The plug closes the tube that holds a surge arrester's varistors and sets their spring force. Depths are from the tube's end, inward.
- Tube: thread M39 x 3 from 1 to 26 mm, then a 36 mm bore.
- The last disc spring's small rim, 18.3 mm inside, lies at 25.4 mm, 2 mm more or less as the varistors vary.
- The springs must be closed by 1.6 mm, to 3.6 kN.
- Outside, a contact spring 2.4 mm high and 18.3 mm inside lies between plug and base fitting. The fitting's floor is nominally 4 mm beyond the tube's end and follows the plug.
- The fitting is squeezed onto the tube over its last 26 mm.
- Gel is poured into the tube after closing.
- Surge current passes through.
- 20,000 a year.

A thread sets the force by angle: 1.6 mm on a 3 mm pitch is 190 degrees past first touch. The plug is 25 mm long, so it also fills the tube over nominally 23.4 of the 26 mm where the fitting is squeezed on and keeps the wall from caving in.

A boss 22 mm across and 2 high reaches the spring. Without it, the plug's body would start 0.6 mm from the end of the thread and could not take up the 2 mm of variation. On the outer side an 18 mm pilot, 2.4 mm high, centres the contact spring and stops the fitting before the spring is crushed.

Two 4 mm holes on a 27 mm circle take a pin spanner first and the gel afterwards; they just clear the boss. All but the holes is round, so it is turned from free-cutting bar and zinc plated.

The model, in build123d:

```python
"""Screw plug. z = 0 is the body's inner face, nominally 23.4 mm deep in the tube; +Z points out of the tube."""

from build123d import *

THREAD_D = 39
THREAD_CHAMFER = 1.5
SPRING_H = 2.4
PLUG_H, BOSS_D, BOSS_H, PILOT_D = 25, 22, 2, 18  # the plug takes up 2 mm either way in the stack's height, and backs the base's crimp
PORT_D, PORT_CIRCLE = 4, 27  # two holes for a pin spanner, and then for the gel
ON_FLOOR = (Align.CENTER, Align.CENTER, Align.MIN)

with BuildPart() as plug:
    Cylinder(THREAD_D / 2, PLUG_H, align=ON_FLOOR)
    chamfer(plug.edges().filter_by(GeomType.CIRCLE), THREAD_CHAMFER)
    Cylinder(BOSS_D / 2, 2 * BOSS_H)
    Cylinder(PILOT_D / 2, PLUG_H + SPRING_H, align=ON_FLOOR)  # centres the contact spring, and stops the base
    with PolarLocations(PORT_CIRCLE / 2, 2):
        Hole(PORT_D / 2)

result = plug.part
```
